This body holds ten contact wafers for two stacked SFP ports, 400,000 a year; lengths run from the mouth, heights from the board. Cards 9.2 x 1.0 enter 11.2 wide noses at 38.4, heights 6.45 and 18.95, in modules ending at 47.5 whose undersides lie at 9.2 and 16.2. The wafers, 8.0 wide together, fill 50.5 to 62.95 and reach 23 high, rising 0.5 degrees rearward; their front keys, 1.0 high and 2.2 long, sit alternately at 1.4 and 15.4, or 3.2 and 10.0, and their beams, 0.2 thick, run to 39.8, 1.05 off each card's middle and 0.2 aside from their wafer's: seen from the mouth, to the left above a card and to the right below it. Walls stand 7 either side, with tabs reaching 1 in from 49.1 to 58.6 at heights 16.5 and 20.1; the roof at 25.15 presses the tails home; a tenon 2 x 2.6 enters at 12.7, light bars 2.8 high, 5.2 to 6.8 off the middle, enter at 12.7 too and turn down in legs that fill 49.6 to 52.4, and the board has 1.55 holes at 54.3 (5.7 left) and 60.8 (5.7 right). A cover closes the cage behind the wafers, at 63.0.

Two noses on one hollow block suit an injection moulding with a slide for the posts and leg grooves. Glass-filled PBT is stiff enough and serves where no soldering heat arrives.

Each slot, 6 deep with a funnel at its mouth, is 9.4 x 1.3, which leaves the card 0.15 above and below. The nose is 5.4 high, which keeps its long walls at 0.78 and 0.88; thinner ones would be hard to fill. Short combs keep the beam tips apart.

The wafer pocket is 8.2 wide, but four ridges narrow it to 7.92, so only their crests crush as the stack goes in. Every key has its own slot, 0.97 high, for a light press fit.

Side channels run on the walls' tabs. Two ridges on top reach 25.15 and take the push from the roof, and the pocket's ceiling passes it to the wafers. Posts of 1.5, 3.4 long, find the board's holes. The block ends at 62.45, so the wafers stand out behind it.

The part in FreeCAD (millimetres):

```python
"""Connector housing. Two SFP noses on a hollow body. The modules stop short of it, with their shoulders on the cage's mouth."""

import math

import FreeCAD as App
import Part
from FreeCAD import Vector

T = 0.25
PLAY = 0.2  # between pieces that slide or snap together
TIGHT, CRUSH = 0.03, 0.04  # by which a key or peg is larger than its hole, and a ridge is crushed
PORT_W, PORT_H = 14, 8.95  # SFP cage, INF-8074
BAND, LENGTH = 7, 63.25
PITCH = PORT_W + T
HEIGHT = 2 * (T + PORT_H) + BAND
MID = HEIGHT / 2
SIDES = (-1, 1)
RAIL_W = 3.4
RAIL_REACH = 1.1
RAIL_X, RAIL_Z = (50.8, 56.9), (16.5, 20.1)
PIN_L = 3.4
ARROW_H = 2.8
NOSE_X, NOSE_W, NOSE_H = 38.4, 11.2, 5.4
CARD_W, CARD_H, CARD_DEPTH, CARD_Z = 9.4, 1.3, 6, 2.75
CARDS = [MID + s * (BAND / 2 + CARD_Z) for s in SIDES]  # the slots' middles, from the deck's face on which the module's underside rests
CONTACT_PITCH, WAFERS = 0.8, 10
WAFER_Y = [(i - (WAFERS - 1) / 2) * CONTACT_PITCH for i in range(WAFERS)]
ROWS = [(z, s) for z in CARDS for s in SIDES]  # (slot, side of the card), from the lowest row up
FRONT, BACK = 48, LENGTH - T - 0.05  # the housing's front and the wafers' back; a latched module ends at 47.5
BODY_END = BACK - 0.5  # the wafers stand out of the housing, which keeps the vestige of its gate off the cover
BODY_W, BODY_H, DRAFT = 13.8, HEIGHT - T - 0.15, 0.5
BODY_R = 0.6
POSTS, POST_D, POST_L = [(54.3, 5.7), (60.8, -5.7)], 1.5, PIN_L  # for plain holes of 1.55
ROOM_X, ROOM_H = NOSE_X + 1.1, 3.6  # the room of the beams
SHUT_OFF = 3  # lean of that room's sides along the card slot, where the mould's halves shut on each other
RIB = [(0, -0.25), (0.7, -0.25), (1.1, -0.12), (1.1, 0.12), (0.7, 0.25), (0, 0.25)]  # between two beams; short, so that it fills
RIDGE_W, RIDGE_H = (0.5, 0.2), 0.4  # a ridge's level crest, at its two ends
PAD_Y, CRUSH_Z = (-3, 3), (1.6, 21.5)  # ridges that bear on the roof, and that squeeze the stack of wafers
WAFER_X, WAFER_Z = 50.5, (0.8, 23)
WAFER_KEYS, WAFER_KEY_H = [(1.4, MID + 2.7), (3.2, MID - 2.7)], 1  # heights, by kind: each key has a slot of its own
JOG = CONTACT_PITCH / 4
PIPE_Y = 5.2
PIPE_W = 1.6
PIPE_H = ARROW_H
LEG_X = 49.6
SPINE_T = 2
TENON_H = 2.6

TURN = App.Rotation(Vector(1, 1, 1), 120)  # X to Y, Y to Z, Z to X


def across(x):
    """A plane across the housing, with Y and Z as its axes."""
    return App.Placement(Vector(x, 0, 0), TURN)


def spread(length, angle=DRAFT):
    """What two opposite sides that lean by the angle gain in width over a length."""
    return 2 * abs(length) * math.tan(math.radians(angle))


def blocks(plane, points, near, far, length):
    """Blocks on the plane, which go from one (width, height) to another along their length."""
    (z0, w0, h0), (z1, w1, h1) = sorted([(0, *near), (length, *far)])
    solids = []
    for x, y in points:
        # a wedge tapers along its own Y
        solid = Part.makeWedge(
            -h0 / 2, z0, -w0 / 2, -w1 / 2, -h1 / 2,
            h0 / 2, z1, w0 / 2, w1 / 2, h1 / 2,
        )
        solid.Placement = plane.multiply(App.Placement(Vector(x, y, 0), TURN))
        solids.append(solid)
    return solids


def flared(plane, points, width, height, length):
    """Blocks of the given size on the plane, which widen with the draft along their length."""
    gain = spread(length)
    return blocks(plane, points, (width, height), (width + gain, height + gain), length)


def ridge(plane, wide, narrow):
    """A narrow rib whose crest lies level in the plane, from one x to the other; its flanks have the draft."""
    slope = (RIDGE_W[1] - RIDGE_W[0]) / 2 / (narrow - wide)

    def outline(grow):
        end = math.copysign(grow, narrow - wide)
        x0, x1 = wide - end, narrow + end
        y0, y1 = [RIDGE_W[0] / 2 + slope * (x - wide) + grow * math.hypot(1, slope) for x in (x0, x1)]
        corners = [(x0, -y0), (x1, -y1), (x1, y1), (x0, y0), (x0, -y0)]
        return Part.makePolygon([plane.multVec(Vector(x, y, -grow)) for x, y in corners])

    return Part.makeLoft([outline(0), outline(RIDGE_H)], True, True)


def beam_room(z):
    """The room of one port's beams. Its sides lean as far as the card slot opens into them, and run out to the rear with the usual draft."""
    slot_end = NOSE_X + CARD_DEPTH
    front, rear = slot_end - ROOM_X, BODY_END - slot_end
    width, height = WAFERS * CONTACT_PITCH, ROOM_H
    slot_width, slot_height = width + spread(front, SHUT_OFF), height + spread(front)
    front_part = blocks(across(ROOM_X), [(0, z)], (width, height), (slot_width, slot_height), front)[0]
    rear_part = flared(across(slot_end), [(0, z)], slot_width, slot_height, rear)[0]
    return front_part.fuse(rear_part).removeSplitter()


def wafer_room():
    """The hollow of a housing: a pocket for the wafers, a room for the beams in each nose, and slots for the keys and the tenon."""
    stack = WAFERS * CONTACT_PITCH
    room = flared(across(WAFER_X), [(0, 0)], stack + PLAY, 2 * WAFER_Z[1], BODY_END - WAFER_X)[0]
    for s in SIDES:
        for z in CRUSH_Z:
            crest = App.Placement(Vector(0, s * (stack / 2 - CRUSH), z), App.Rotation(Vector(1, 0, 0), s * 90))
            room = room.cut(ridge(crest, WAFER_X, BODY_END - 2 * RIDGE_H))
    for z in CARDS:
        room = room.fuse(beam_room(z))
    key = (CONTACT_PITCH, WAFER_KEY_H - TIGHT)
    keys = blocks(
        across(WAFER_X),
        [(y, z) for i, y in enumerate(WAFER_Y) for z in WAFER_KEYS[i % 2]],
        key,
        key,
        FRONT - WAFER_X,
    )
    peg = (SPINE_T - TIGHT, TENON_H - TIGHT)
    tenon = blocks(across(WAFER_X), [(0, MID)], peg, peg, FRONT - WAFER_X)
    return room.fuse(keys + tenon).removeSplitter()


channel_end, groove_end = RAIL_X[1] + RAIL_W / 2 + PLAY / 2, LEG_X + PIPE_H + PLAY / 2

# the body, with rounded corners that taper with the draft
body_l = BODY_END - FRONT
lean = spread(body_l)
corner_y, corner_z = BODY_W / 2 - BODY_R, BODY_H - BODY_R
wide = blocks(across(FRONT), [(0, 0)], (BODY_W - lean, 2 * corner_z), (BODY_W, 2 * corner_z), body_l)
tall = blocks(across(FRONT), [(0, 0)], (2 * corner_y, 2 * BODY_H - lean), (2 * corner_y, 2 * BODY_H), body_l)
corners = []
for y, angle in [(corner_y, 0), (-corner_y, 90)]:
    corner = Part.makeCone(BODY_R - lean / 2, BODY_R, body_l, Vector(0, 0, 0), Vector(0, 0, 1), 90)
    corner.Placement = across(FRONT).multiply(
        App.Placement(Vector(y, corner_z, 0), App.Rotation(Vector(0, 0, 1), angle))
    )
    corners.append(corner)
housing = wide[0].fuse(tall + corners).removeSplitter()
for y in PAD_Y:
    crest = App.Placement(Vector(0, y, HEIGHT - T), App.Rotation())
    housing = housing.fuse(ridge(crest, BODY_END, FRONT + 2 * RIDGE_H))
housing = housing.common(Part.makeBox(BODY_END, 2 * BODY_W, 2 * HEIGHT, Vector(0, -BODY_W, 0)))
nose_lean = spread(FRONT - NOSE_X)
housing = housing.fuse(
    blocks(
        across(FRONT),
        [(0, MID + s * (BAND / 2 + NOSE_H / 2)) for s in SIDES],
        (NOSE_W, NOSE_H),
        (NOSE_W - nose_lean, NOSE_H - nose_lean),
        NOSE_X - FRONT,
    )
)
housing = housing.cut(wafer_room())

for z, s in ROWS:  # a comb keeps the tips of each row apart
    outline = Part.makePolygon([Vector(x, y, 0) for x, y in RIB + RIB[:1]])
    rib = Part.Face(outline).extrude(Vector(0, 0, s * (ROOM_H - CARD_H) / 2))
    comb = [rib.translated(Vector(ROOM_X, y - s * JOG, z + s * (CARD_H / 2 + 0.1))) for y in WAFER_Y]
    housing = housing.fuse(comb)

# card slots
slots = [(0, z) for z in CARDS]
housing = housing.cut(flared(across(NOSE_X + CARD_DEPTH), slots, CARD_W, CARD_H, -CARD_DEPTH))
# their funnels
funnel_w, funnel_h, funnel_lean = CARD_W + 0.7, CARD_H + 1, spread(0.9, 30)
housing = housing.cut(
    blocks(across(NOSE_X), slots, (funnel_w, funnel_h), (funnel_w - funnel_lean, funnel_h - funnel_lean), 0.9)
)
# channels for the cage's tabs
housing = housing.cut(
    flared(
        across(channel_end),
        [(s * PITCH / 2, sum(RAIL_Z) / 2) for s in SIDES],
        2 * (RAIL_REACH + PLAY),
        RAIL_Z[1] - RAIL_Z[0] + T + 2 * PLAY,
        FRONT - channel_end,
    )
)
groove_y = [s * (PIPE_Y + PIPE_W) for s in SIDES]
# grooves for the pipes
housing = housing.cut(
    flared(across(groove_end), [(y, MID) for y in groove_y], 2 * PIPE_W + 0.1, PIPE_H + PLAY, FRONT - groove_end)
)
# and for their legs
housing = housing.cut(
    flared(
        App.Placement(Vector(0, 0, MID), App.Rotation()),
        [(LEG_X + PIPE_H / 2, y) for y in groove_y],
        PIPE_H + PLAY,
        2 * PIPE_W + 0.1,
        -MID,
    )
)
housing = housing.fuse(
    [
        Part.makeCone(POST_D / 2, (POST_D - spread(POST_L)) / 2, POST_L, Vector(x, y, 0), Vector(0, 0, -1))
        for x, y in POSTS
    ]
).removeSplitter()
tips = [e for e in housing.Edges if e.CenterOfMass.z < 0.01 - POST_L]
housing = housing.makeFillet(0.5, tips)

result = housing
Part.show(result)
```
